Carries one wheel axle of a 100 kg outdoor robot through its side wall. Datum: the wall's outer face on the axle's axis, z outboard, mm.

Two 6204 bearings (20 x 47 x 14) sit on the axle at z -16 to -2 and 20 to 34, and a 30 x 47 x 7 shaft seal outboard of them. The wall is 6 thick with an opening 60.4 high and up to 65.4 long, and has four M6 threads on an 84 circle, at 45 degrees. A gasket fills z 0 to 0.5. The unit must shift 2.5 either way along the wall to tension a chain.

The wheel hub flares at z 45; a chain runs inboard of z -25. The wheel, at z 54, brings 490 N upward and 490 N sideways at 150 radius. A chain pulls 1.9 kN, 40 inboard of the inner bearing's middle. Water and grit outside. 800 a year.

Both bearings and the seal are round and share one axis, so the housing is turned from 6061-T6 bar in two chuckings, and only the screw slots are milled.

Its 60 mm barrel runs from z -16 to 42, short of the hub's flare. Both bearing seats are 47 mm with a light press. Between them the bore narrows to 41 mm, which leaves a 3 mm shoulder for each outer ring. The outer seat runs on to the nose, so the seal goes into the same bore.

The chain loads the inner bearing with 1.9 x (40 + 36) / 36 = 4.0 kN, and the wheel adds up to 490 x (150 + 27) / 36 = 2.4 kN. Over 47 x 14 mm that is 10 MPa, easy for aluminium.

The flange is 104 mm across and 9.5 mm thick, and clamps the gasket from outside. Its four slots, 11.6 x 6.6 mm, lie along the wall and give the 2.5 mm of shift each way.

The part in CadQuery (millimetres):

```python
"""Bearing housing. It slides on its slots, over a gasket that stays with the wall."""

import cadquery as cq

CLEAR = {3: 3.4, 4: 4.5, 5: 5.5, 6: 6.6, 8: 9.0}
TIGHT = 0.02
FIBRE_GAP = 0.5
AXLE_SET = 2.5
WHEEL_BEARING, WHEEL_BEARING_Z = (20, 28.6, 47, 14), (-16, 20)  # 6204: bore, inner ring, outside, width
HOUSING_D, HOUSING_FLANGE, HOUSING_SCREW_R, HOUSING_NOSE = 60, (104, 10), 42, 42

seat, (low, high), (flange, t) = (WHEEL_BEARING[2] - TIGHT) / 2, WHEEL_BEARING_Z, HOUSING_FLANGE
r, inner = HOUSING_D / 2, low + WHEEL_BEARING[3]

housing = (
    cq.Workplane("XZ")
    .polyline([
        (seat + 0.5, low), (r - 1, low), (r, low + 1), (r, FIBRE_GAP), (flange / 2, FIBRE_GAP), (flange / 2, t - 1), (flange / 2 - 1, t), (r, t),
        (r, HOUSING_NOSE - 1), (r - 1, HOUSING_NOSE), (seat + 0.5, HOUSING_NOSE), (seat, HOUSING_NOSE - 1), (seat, high), (seat - 3, high),
        (seat - 3, inner), (seat, inner), (seat, low + 0.5),
    ])
    .close()
    .revolve(360, (0, 0, 0), (0, 1, 0))
    .edges("%CIRCLE")
    .filter(lambda e: abs(e.radius() - r) < 1e-4 and abs(e.Center().z - t) < 1e-4)
    .fillet(2)
)

# Round-ended slots that all lie along y
slots = (
    cq.Workplane("XY")
    .polarArray(HOUSING_SCREW_R, 45, 360, 4, rotate=False)
    .slot2D(CLEAR[6] + 2 * AXLE_SET, CLEAR[6], 90)
    .extrude(t)
)

result = housing.cut(slots)
```
